Seventy of these sheets make the 35 mm stator core of an eight-pole motor that turns at up to 2500 r/min, so 1.4 million are needed a year.

From the axis, with angles from X:
- The housing's seat is 119.85 mm and is shrunk on.
- The rotor is 74.7 across and needs 0.65 mm of air.
- Twelve teeth, the first at 0°, each carry one coil of 65 turns of 0.71 mm wire. The winding needle needs a lane of 2.6 mm into each slot.
- Each tooth carries up to 0.54 mWb.
- A 4 mm dowel comes in at 90° and stops 56.2 from the axis.
- Plastic end pieces locate by three 3.1 mm pegs on a 110 circle at 0°, 180° and 270°. Their moulding shrinkage varies.

The sheets must hold together as one core before winding.

At 2500 r/min eight poles give 167 Hz, which 0.5 mm M400-50A sheet handles. A progressive die cuts bore and outside at one station, so they run true.

The bore is 76 mm and the outside 120, which gives 0.15 mm of shrink. Teeth are 11 mm wide: 0.54 mWb / (11 x 35 mm) = 1.4 T. Their sides are parallel, so the flux density stays even along them. Behind the slots at least 7 mm of iron remains. The 3 mm slot mouths let the needle through.

The end pieces' pegs stand in radial slots 3.2 wide and 3.8 long. The flanks centre and clock them, while the length allows 0.35 mm of shrinkage each way. The dowel's way flares to 5.6 mm at the rim, so it catches the dowel and turns the core true.

Four half-sheared pegs, 0.3 mm high, lock each sheet to the next. Four round notches in the rim take the welds.

The model, in CadQuery:

```python
"""Stator lamination."""

import math
import cadquery as cq

HOUSING_HALF = 64.5
DOWEL = (4, 8)
DOWEL_SUNK = 0.3
STATOR_D, STATOR_BORE, SLOTS = 120, 76, 12
SHEET_T = 0.5
LOCK_D, LOCK_H, LOCK_FIT, STATOR_LOCK_PCD = 1.6, 0.3, 0.02, 116.2  # half-sheared pegs lock each sheet to the next
TOOTH_W, SLOT_MOUTH, SLOT_FRONT, SLOT_BACK = 11, 3, 40.2, 52
STACKING_PCD, STACKING_SLOT = 110, (3.8, 3.2)  # radial slots centre and clock an insulator by its three pegs, however far it has shrunk
WELD_NOTCH_D, WELD_NOTCH_DEPTH = 6, 1
DOWEL_WAY_W, DOWEL_WAY_MOUTH, DOWEL_WAY_FLARE = 4.02, 5.6, 1.2


def tan(degrees):
    return math.tan(math.radians(degrees))


TOOTH_ANGLES = [k * 360 / SLOTS for k in range(SLOTS)]
SLOT_ANGLES = [angle + 180 / SLOTS for angle in TOOTH_ANGLES]


def outline(points):
    """A polygon as a wire; a third number rounds that corner."""
    wire = cq.Wire.makePolygon([cq.Vector(*p[:2]) for p in points], close=True)
    for radius in sorted({p[2] for p in points if len(p) > 2 and p[2]}):
        spots = [p[:2] for p in points if len(p) > 2 and p[2] == radius]
        corners = [v for v in wire.Vertices() if any(math.dist(v.toTuple()[:2], s) < 1e-5 for s in spots)]
        wire = wire.fillet2D(radius, corners)
    return wire


def slot_half_width(u, inset=0):
    """Half the width of a slot, u from the axis along its middle line; the teeth have parallel sides."""
    return u * tan(180 / SLOTS) - (TOOTH_W / 2 + inset) / math.cos(math.pi / SLOTS)


def slot_outline():
    half = [(STATOR_BORE / 2 - 1.5, SLOT_MOUTH / 2), (SLOT_FRONT, SLOT_MOUTH / 2, 0.3), (SLOT_FRONT, slot_half_width(SLOT_FRONT), 0.5),
            (SLOT_BACK, slot_half_width(SLOT_BACK), 0.5)]
    return half + [(u, -v, *r) for u, v, *r in half[::-1]]


def dowel_way():
    """Its flared mouth leads the dowel in, which turns the stator true while the housing is still hot."""
    rim, floor = STATOR_D / 2, HOUSING_HALF - DOWEL_SUNK - DOWEL[1]
    half = [(DOWEL_WAY_W / 2, floor, 0.3), (DOWEL_WAY_W / 2, rim - DOWEL_WAY_FLARE, 0.5), (DOWEL_WAY_MOUTH / 2, rim, 0.3), (DOWEL_WAY_MOUTH / 2, rim + 0.7, 0.3)]
    return half + [(-x, y, radius) for x, y, radius in half[::-1]]


sheet = cq.Workplane("XY").circle(STATOR_D / 2).circle(STATOR_BORE / 2).extrude(SHEET_T)

slot = cq.Workplane("XY").add(outline(slot_outline())).toPending().extrude(SHEET_T)
for angle in SLOT_ANGLES:
    sheet = sheet.cut(slot.rotate((0, 0, 0), (0, 0, 1), angle))

way = cq.Workplane("XY").add(outline(dowel_way())).toPending().extrude(SHEET_T)
stacking = (
    cq.Workplane("XY")
    .polarArray(STACKING_PCD / 2, 180, 180, 3)  # the dowel's way stands for the fourth
    .slot2D(*STACKING_SLOT)
    .extrude(SHEET_T)
)
weld_notches = (
    cq.Workplane("XY")
    .polarArray((STATOR_D + WELD_NOTCH_D) / 2 - WELD_NOTCH_DEPTH, 45, 360, 4)
    .circle(WELD_NOTCH_D / 2)
    .extrude(SHEET_T)
)
sheet = sheet.cut(way).cut(stacking).cut(weld_notches)

stator_locks = cq.Workplane("XY").polarArray(STATOR_LOCK_PCD / 2, 30, 360, 4)
pegs = stator_locks.circle((LOCK_D + LOCK_FIT) / 2).extrude(SHEET_T + LOCK_H)
sockets = (
    cq.Workplane("XY")
    .polarArray(STATOR_LOCK_PCD / 2, 30, 360, 4)
    .circle(LOCK_D / 2)
    .extrude(LOCK_H)
)

result = sheet.union(pegs).cut(sockets)
```
